Nine cables and air tubes, the thickest 8 mm, rise through the hollow reducer in a robot's base. They need a sleeve that keeps them off the input shaft, which spins round them at up to 3,170 rpm. The sleeve turns with the reducer's output, up to 170° each way. With the output face as zero and depths counted down from it, there is a recess of 56 mm diameter and 3 mm depth, then a 36 mm bore down to the shaft's end at 80 mm. A fixed plate with a 42 mm hole lies from 90 to 98 mm, and the lines should be guarded past it. The next link is bolted flat over the recess, and has a 34 mm hole for the lines. The lines twist and rub inside, with some grease. Build quantity is 400 a year.

I turn it from acetal rod, because the lines rub along it at every move, and a plastic sleeve won't score the shaft if they ever touch.

The outside is 34 mm, which leaves 1 mm all round to the spinning bore. A 2.5 mm wall gives a 29 mm bore. The tube is 102 mm long, so it ends 4 mm past the fixed plate, and no line can reach the plate's edge or the shaft's end.

A flange at the top, 55.8 mm across and 2.85 ± 0.05 mm thick, lies in the recess. The next link covers it and traps it there, so the tube needs no screws and turns with the output. The 0.2 mm of play on the diameter lets it drop in by hand. In depth it has 0.1 to 0.2 mm of play, because a flange turned a little over 3 mm thick would hold the link off the output face, and the link's screws would slacken as the acetal creeps. With that play the tube can tilt by up to 0.3 mm at the shaft's end, which with 0.1 mm of side play still leaves 0.6 mm to the spinning bore. Only friction then turns it with the output, but it is round, so a slip does no harm. Both ends of the bore are chamfered by 0.4 mm, so the lines don't run over a sharp edge.

The part in FreeCAD (millimetres):

```python
"""Guide tube 1, drawn upside down: z = 0 is the flange's top, just under the output face, and z is the depth below that top."""

import FreeCAD as App
import Part
from FreeCAD import Vector

od = 34
bore = 29
length = 102
flange = 56
flange_t = 2.85  # the flange is 2.85 ± 0.05 thick, so that it never stands proud of its recess, which is 3 deep
fit = -0.2

outside_c = 0.3
bore_c = 0.4

flange_r = (flange + fit) / 2
tube_r = od / 2
bore_r = bore / 2

outside = [
    (flange_r - outside_c, 0),
    (flange_r, outside_c),
    (flange_r, flange_t - outside_c),
    (flange_r - outside_c, flange_t),
    (tube_r, flange_t),
    (tube_r, length - outside_c),
    (tube_r - outside_c, length),
]
inside = [
    (bore_r + bore_c, 0),
    (bore_r, bore_c),
    (bore_r, length - bore_c),
    (bore_r + bore_c, length),
]

points = [Vector(r, 0, z) for r, z in outside + inside[::-1]]
profile = Part.Face(Part.makePolygon(points + [points[0]]))

result = profile.revolve(Vector(0, 0, 0), Vector(0, 0, 1), 360)
Part.show(result)
```
